- Magnetic core for the two chokes of an inverter with a solar charger. Both chokes should use the same core piece, singly or stacked.
- Choke A: 17 turns, each of eight 1.9 mm wires. It carries 110 A rms at 50 Hz with 20 kHz ripple and needs about 44 µH at low current.
- Choke B: 26 turns, each of four 1.9 mm wires. It carries 30 A DC and needs about 100 µH.
- Datum: the choke's axis. A plastic post up to 19.6 mm across stands on it, and the wound choke must leave a 20 mm hole for that post.
- The wound choke may be 64 mm across and 49 mm high.
- The wire is wound straight onto the core, which must not cut its enamel.
- Cooled by fan air, in a room of up to 40 °C.
- Two chokes per unit, 3,000 units a year.

Choke A decides the core. Its crest is 110 × 1.414 = 156 A, and 17 turns over a path of 142.9 mm give 18.5 kA/m. A ferrite ring without a gap would saturate far below that. Pressed silicon-iron powder of permeability 40 has its gap spread between the grains: at that field it would carry about 0.93 T if it stayed linear. The insulated grains also keep the 20 kHz losses down.

- **Stack.** Each ring is 57 mm across, 34 mm in the bore and 18.5 mm high. Two glued together have 11.5 × 37 = 426 mm² of section. That gives 4π × 10⁻⁷ × 40 × 17² × 0.000426 / 0.1429 = 43 µH, and 101 µH with 26 turns. Low rings also press more evenly than one of 37 mm with the same 11.5 mm wall.
- **Bore.** Choke A puts 17 × 8 = 136 wires through it, about 490 mm² when packed square. Round the 20 mm hole there are about 590 mm².
- **Height.** Choke A sets it. The bore's rim is 107 mm round and takes 56 wires side by side, so the 136 cross each end three deep. Even nested they stand 5.2 mm high, and the wound choke comes to 37 + 2 × 5.2 = 47.4 mm, which leaves 1.6 mm under its limit for the epoxy coat. Rings of 20 mm would bring it to 50.4 mm, 1.4 mm over. The 34 mm bore makes up the section that the lower rings lose: with one of 35 mm, choke A would have only 41 µH.
- **Surface.** An epoxy coat lies between the pressed edges and the enamel. It draws thin over a sharp edge, though, so the edges are tumbled to a radius of about 0.5 mm before the rings are coated.

With two rings in each choke, this takes 12,000 a year.

CAD program (OpenSCAD, mm):

```openscad
// Choke core.

$fn = 192;

choke_core = [17, 28.5, 18.5];  // inner radius, outer radius, height
edge_r = 0.5;  // tumbled before coating, as epoxy draws thin over a sharp edge

module ring(size) {
    r_in = size[0];
    r_out = size[1];
    height = size[2];
    rotate_extrude()
        translate([r_in, -height / 2])
            offset(r = edge_r, $fn = 32)
                offset(delta = -edge_r)
                    square([r_out - r_in, height]);
}

ring(choke_core);
```
